We need a closure for the back of the camera head, black, with no visible fastener. Take the rear end of the head's tube as datum, forward positive.

The tube is 65 mm outside and 62 mm inside, with 0.3 mm chamfers. Inside it has a groove from 12.5 to 14.5 mm, 0.55 mm deep. Further in, from 14.5 mm, stands the rib of the inner frame. It has four notches 8.65 mm wide, at 45° to the tilt axis, open outward from radius 28.5 mm. The closure must not rattle or turn.

The tilt axis is 49 mm forward of the datum. When the camera looks 37° up, the closure's lower edge swings over the arm's neck, whose top lies 57 mm below that axis. Leads fill the middle of the tube. It is fitted once, by a straight push. Yearly need: 100,000.

The cap is a 2 mm disc of PC-ABS, injection moulded, with four snap hooks in one piece with it. The neck limits its thickness: at 37° the lower edge hangs 51 sin 37° + 32.4 cos 37° = 56.6 mm below the axis, just inside the 57 mm. The 1.1 mm edge radius adds to that gap.

The hooks are 9 mm wide at the root, taper to 8.5 mm at the tip and sit at the frame's notches. Each bends 0.45 mm to pass the bore. Over 10.4 mm of free length and 1.35 mm of thickness, that strains the root by 1.5 x 1.35 x 0.45 / 10.4² = 0.8 %, which PC-ABS takes easily.

The catches are sloped, so they draw the cap against the tube instead of leaving play. The tips run on to 16.2 mm, into the notches, and stop the cap from turning. Four small crush ribs on the spigot, 0.03 mm tight, centre it. The mould needs slides under the barbs.

The part in FreeCAD (millimetres):

```python
"""Rear cap. The tube's rear end is z = 0 and z points rearward, so the brief's depths are negative here.
The hooks lie along x and y, which stand at 45° to the tilt axis."""

import math

import FreeCAD as App
import Part
from FreeCAD import Vector

DRAFT = 1
CRUSH = 0.03  # by which a crush rib is tight
HEAD_R = 32.5
BORE_R = 31
CAP_L = 2
HOOK_L = 12.5
HOOK_TIP = 16.2
HOOK_W = 9
BARB = 0.55
GROOVE_W = 2

ORIGIN = Vector(0, 0, 0)
Z = Vector(0, 0, 1)


def turned(*profile):
    """A profile of (radius, z) corners revolved about z."""
    points = [Vector(r, 0, z) for r, z in profile]
    return Part.Face(Part.makePolygon(points + points[:1])).revolve(ORIGIN, Z, 360)


length = CAP_L
round_off = 1.1

spigot, barb, catch, tip = BORE_R - 0.2, BORE_R + BARB - 0.1, CRUSH - HOOK_L, -HOOK_TIP
skirt = turned((spigot, 0), (spigot, -HOOK_L / 2), (BORE_R, catch), (barb, catch - 0.25), (barb, catch - 0.7),
               (spigot, -HOOK_L - GROOVE_W), (spigot - 0.05, tip), (spigot - 1.1, tip), (spigot - 1.4, 0))
skirt = skirt.rotated(ORIGIN, Z, 45)  # puts the seam between the hooks

# a bar across the cap, narrowing towards the hook tips
x = -1.5 * HEAD_R
top, bottom = HOOK_W / 2, HOOK_W / 2 - HOOK_TIP * math.tan(math.radians(DRAFT))
section = Part.makePolygon([
    Vector(x, -top, -2.5),
    Vector(x, top, -2.5),
    Vector(x, bottom, tip - 2.5),
    Vector(x, -bottom, tip - 2.5),
    Vector(x, -top, -2.5),
])
bar = Part.Face(section).extrude(Vector(3 * HEAD_R, 0, 0))
hooks = Part.makeCylinder(HEAD_R, 5, Vector(0, 0, -2.5)).multiFuse([bar, bar.rotated(ORIGIN, Z, 90)])
skirt = skirt.common(hooks.removeSplitter())

# crush ribs
rib = Part.makeCylinder(0.6, 2.5, Vector(-(BORE_R + CRUSH - 0.6), 0, -2.5))
ribs = [rib.rotated(ORIGIN, Z, angle) for angle in (45, 135, 225, 315)]

end = Part.makeCone(HEAD_R - 0.1, HEAD_R - 0.1 - length * math.tan(math.radians(2)), length)
end = end.makeFillet(round_off, [e for e in end.Edges if e.BoundBox.ZMin > length / 2])

result = end.multiFuse([skirt] + ribs).removeSplitter()
Part.show(result)
```
